Crop spray is broken into drops by a disc that spins on an upright motor shaft, under a housing that drops the liquid near the middle. From the shaft's lower end, the 5 mm shaft has a flat 2 mm from its axis over the last 10 mm, and an M2.5 thread in its end. The housing's skirt ends 4 mm higher, at 41 mm radius. At 15 L/min the drops should be about 0.4 mm with no more than 0.12 N m at 2,600 rpm; with less liquid it may run at 15,000 rpm. Pesticides and fertilisers wet it constantly, and crews should be able to change it. 60,000 a year.

Torque sets the diameter. Flinging 0.25 kg/s off the rim at 272 rad/s takes 0.25 × 272 × r². The 0.12 N m allowed gives r = 42 mm, so the disc is 84 mm across.

The upper face has 24 low ribs, 1.2 mm wide, from 16 mm radius almost to the rim. They bring the liquid up to speed and split it into even streams. The middle stays smooth, so that liquid can spread before it reaches them. The ribs' tops pass 2 mm below the skirt.

PP-GF30 resists the chemicals and moulds in one shot from the underside. At 15,000 rpm the rim does 66 m/s, which stresses the disc by only about 4 MPa, at the screw hole.

The hub has a D-shaped bore, 5.04 mm and 9 mm deep, so the flat drives it and not friction. One M2.5 screw through the 3 mm floor holds it, and taking that out frees the disc.

CAD program (build123d, mm):

```python
"""Atomizer disc. z points up along the motor shaft, whose lower end is at z = -86."""

import math
from build123d import *

DRAFT = 1


def sin(degrees):
    return math.sin(math.radians(degrees))


def tan(degrees):
    return math.tan(math.radians(degrees))


def around(count, start=0):
    return [Rot(0, 0, start + 360 * k / count) for k in range(count)]


def rect(w, h, r=0, x=0, y=0):
    return [(x + i * w / 2, y + j * h / 2, r) for i, j in ((1, -1), (1, 1), (-1, 1), (-1, -1))]


def span(x0, x1, y0, y1, r=0):
    return rect(abs(x1 - x0), abs(y1 - y0), r, (x0 + x1) / 2, (y0 + y1) / 2)


def inset(corners, by):
    """The outline of corners (x, y, radius), moved inward."""
    spots = [Vector(*c[:2]) for c in corners]
    hand = math.copysign(1, sum(a.cross(b).Z for a, b in zip(spots, spots[1:] + spots[:1])))
    moved = []
    for k, c in enumerate(corners):
        come, go = (spots[k] - spots[k - 1]).normalized(), (spots[(k + 1) % len(spots)] - spots[k]).normalized()
        spot = spots[k] + Vector(0, 0, hand).cross(come + go) * (by / (1 + come.dot(go)))
        radius = c[2] if len(c) > 2 else 0
        moved.append((spot.X, spot.Y, radius and max(radius - by * math.copysign(1, hand * come.cross(go).Z), 0.3)))
    return moved


HERE = Location()
FACING = Plane.XZ.location  # sketch in x, z; depth along -y
DISC_Z = -89
DISC_D = 84


def outline(corners, z=0):
    """A closed sketch through corners (x, y) or (x, y, radius)."""
    spots, bends = [Vector(c[0], c[1], z) for c in corners], []
    for k, c in enumerate(corners):
        back, ahead = (spots[k - 1] - spots[k]).normalized(), (spots[(k + 1) % len(spots)] - spots[k]).normalized()
        radius, half = c[2] if len(c) > 2 else 0, back.get_angle(ahead) / 2
        crown = [spots[k] + (back + ahead).normalized() * (radius / sin(half) - radius)] if radius else []
        bends.append([spots[k] + back * (radius / tan(half)), *crown, spots[k] + ahead * (radius / tan(half))])
    edges = []
    for bend, following in zip(bends, bends[1:] + bends[:1]):
        if len(bend) == 3:
            edges.append(Edge.make_three_point_arc(*bend))
        if (following[0] - bend[-1]).length > 1e-6:
            edges.append(Edge.make_line(bend[-1], following[0]))
    return Wire(edges)


def prism(corners, z0, z1, draft=0):
    if not draft:
        return Solid.extrude(Face(outline(corners, z0)), (0, 0, z1 - z0))
    return Solid.make_loft([outline(corners, z0), outline(inset(corners, abs(z1 - z0) * tan(draft)), z1)], ruled=True)


def cone(d, z0, z1, draft=0):
    base, high = Plane((0, 0, z0), x_dir=(1, 0, 0), z_dir=(0, 0, z1 - z0)), abs(z1 - z0)
    return Solid.make_cone(d / 2, d / 2 - high * tan(draft), high, base) if draft else Solid.make_cylinder(d / 2, high, base)


def feature(solid, at=HERE, mode=Mode.ADD):
    """Adds a solid to the piece being built, at one place or a pattern of them."""
    add([place * solid for place in (at if isinstance(at, list) else [at])], mode=mode)


def pad(corners, z0, z1, draft=DRAFT, at=HERE):
    """Extrudes a sketch from z0 to z1; it narrows toward z1 by the draft."""
    feature(prism(corners, z0, z1, draft), at)


def recess(d, z0, z1, draft=DRAFT, at=HERE):
    feature(cone(d, z0, z1, draft), at, Mode.SUBTRACT)


def turned(profile, at=HERE, mode=Mode.ADD):
    """Revolves a profile of (radius, z) about z."""
    feature(Solid.revolve(FACING * Face(outline(profile)), 360, Axis.Z), at, mode)


with BuildPart() as disc:
    turned([(0, DISC_Z), (DISC_D / 2, DISC_Z), (DISC_D / 2 - 0.1, DISC_Z + 1.8), (5.2, DISC_Z + 2.4), (4.9, DISC_Z + 12), (0, DISC_Z + 12)])
    pad(span(16, DISC_D / 2 - 1, -0.6, 0.6), DISC_Z + 1, DISC_Z + 5, 2, around(24))
    feature(cone(5.04, DISC_Z + 3, DISC_Z + 12) - prism(span(2.02, 3, -3, 3), DISC_Z, 0), mode=Mode.SUBTRACT)
    recess(2.8, DISC_Z, DISC_Z + 3, 0)

result = disc.part
```
